The operator lifts a perforated air screen of about 3 kg off a mower's engine to clean it, wearing gloves. This part is what he takes hold of. It stands on the screen's flat top, 154 mm wide across the machine, on an unpierced strip that runs 48 mm back from the front edge; the sheet there is 1.5 mm thick. A gloved hand needs a space 85 mm wide and 32 mm high. A stuck screen may be jerked with 100 N. Rain and engine warmth are normal, and 300 pieces a year are enough.

I use a bent strip, laser-cut from 3 mm DC01 and folded on the brake. It has two bends and its ends are welded to the screen's top. A bought handle would need holes and screws in the thin sheet.

The strip is 24 mm wide, half of the plain strip it stands on, so the welds miss the perforations. Inside, the grip is 96 mm wide between the bends' corners and 37 mm high, which suits a gloved hand.

The legs splay outward, to 118 mm apart at the feet, and still stand well within the 154 mm top. If the bar is taken as simply supported over that span, 100 N in the middle gives 2.95 N m. Over a section modulus of 36 mm³ that is 82 MPa, which soft sheet steel bears.

The model, in build123d:

```python
"""Screen handle."""

from math import radians, sin, tan
from build123d import *

Z = Vector(0, 0, 1)
HANDLE_T = 3


def run(points, closed=False):
    """Lines through the points (u, v) or (u, v, corner radius), with their corners rounded."""
    spots, ends, edges = [Vector(p[0], p[1]) for p in points], [], []
    for k, (spot, point) in enumerate(zip(spots, points)):
        if len(point) < 3 or not point[2] or not closed and k in (0, len(points) - 1):
            ends.append((spot, None, spot))
            continue
        back, on = (spots[k - 1] - spot).normalized(), (spots[(k + 1) % len(spots)] - spot).normalized()
        half = radians(back.get_angle(on)) / 2
        reach = point[2] / tan(half)
        ends.append((spot + back * reach, spot + (back + on).normalized() * (point[2] / sin(half) - point[2]), spot + on * reach))
    for k, (start, middle, end) in enumerate(ends):
        if middle is not None:
            edges.append(Edge.make_three_point_arc(start, middle, end))
        following = ends[(k + 1) % len(ends)][0]
        if (closed or k < len(ends) - 1) and (following - end).length > 1e-6:
            edges.append(Edge.make_line(end, following))
    return Wire(edges)


def outline(points):
    return Face(run(points, closed=True))


def beside(path, gap):
    """The path, moved to its left by gap."""
    ways = [(Vector(*b[:2]) - Vector(*a[:2])).normalized() for a, b in zip(path, path[1:])]
    lefts = [Z.cross(way) for way in (ways[0], *ways, ways[-1])]
    return [tuple(Vector(*p[:2]) + (a + b) * (gap / (1 + a.dot(b))))[:2] for p, a, b in zip(path, lefts, lefts[1:])]


def folded(path, thickness, radius):
    """Section of a bent sheet that lies to the left of the path; radius is the inside radius of its bends."""
    turns = [(Vector(*b) - Vector(*a)).cross(Vector(*c) - Vector(*b)).Z > 0 for a, b, c in zip(path, path[1:], path[2:])]
    near = [0, *(radius + thickness * left for left in turns), 0]
    far = [0, *(radius + thickness * (not left) for left in turns), 0]
    return outline([(*p, r) for p, r in zip(path, near)] + [(*p, r) for p, r in zip(beside(path, thickness), far)][::-1])


with BuildPart() as handle:
    extrude(Plane.XZ * folded([(-59, 0), (-48, 37), (48, 37), (59, 0)], HANDLE_T, HANDLE_T), 12, both=True)

result = handle.part
```
